The side frames of a walker fold about their front tubes. Where a hinge plate is welded to such a tube, a rough bead is left just where people take hold to fold it. A cover is wanted that also gives the hand a grip.

- The tube is 25.4 mm across and powder-coated. Above the plate it is straight for 80 mm.
- The weld's bead stands up to 3.5 mm high, and as far out from the tube.
- Behind the tube, 26 mm from its axis, stands a locking bolt of 13 mm diameter.
- The tube's ends are closed off by bends and other pieces, so nothing can be slid on from there.
- It is fitted last, without tools, and must not mark the paint.
- Only hands load it.
- Quantity: 200 a year.

Since nothing can slide on from an end, the collar is open along one side and snaps over the tube. It is printed in PA12 powder and tumbled, so it is smooth against paint and palm.

The opening is 23.8 mm wide for a tube of 25.4. Each arm therefore springs out by 0.8 mm, which strains the back of the ring by about 1%; nylon bears that. The arms then close past the tube's middle and hold without screws or glue. The bead, up to 32.4 mm across, doesn't pass the opening, so the collar is snapped on at least 4 mm above the plate and then pushed down; the tube's straight 80 mm leave room for that.

Outside it is 38 mm across, which stays clear of the locking bolt. It is 43 mm high, and the opening faces the bolt, where no hand takes hold.

At the lower end the bore is 33.4 mm wide for the first 4 mm, and narrows to the tube in a cone above that, from 4 to 8 mm, so that the collar stands on the plate and not on the weld's bead. This leaves 0.5 mm of air round the largest bead, whatever the shape of its face, and a wall of 2.3 mm at the foot. A cone that starts at the plate, 4 mm high and 4 mm deep, clears only a bead with a flat or hollow face, by 0.35 mm; a fully rounded one of 3.5 mm lifts such a collar by about 1 mm. Three grooves, 1.5 mm deep, leave ribs for the fingers.

The part in CadQuery (millimetres):

```python
"""Walker collar. Ribbed; it clips on the side frame, over the latch plate's weld."""

import cadquery as cq

WALKER_TUBE = 25.4

r = WALKER_TUBE / 2
ribs = [p for z in (8, 17, 26) for p in ((19, z), (17.5, z + 1), (17.5, z + 3), (19, z + 4))]

part = (
    cq.Workplane("XZ")
    .polyline([(r, 8), (r + 4, 4), (r + 4, 0), (19, 0), *ribs, (19, 40), (17, 43), (r, 43)])  # the foot stays wide, to clear a rounded bead
    .close()
    .revolve(360, (0, 0), (0, 1))
)
mouth = cq.Workplane("XY", origin=(-10, 0, 0)).rect(20, 2 * (r - 0.8)).extrude(43)

result = part.cut(mouth)
```
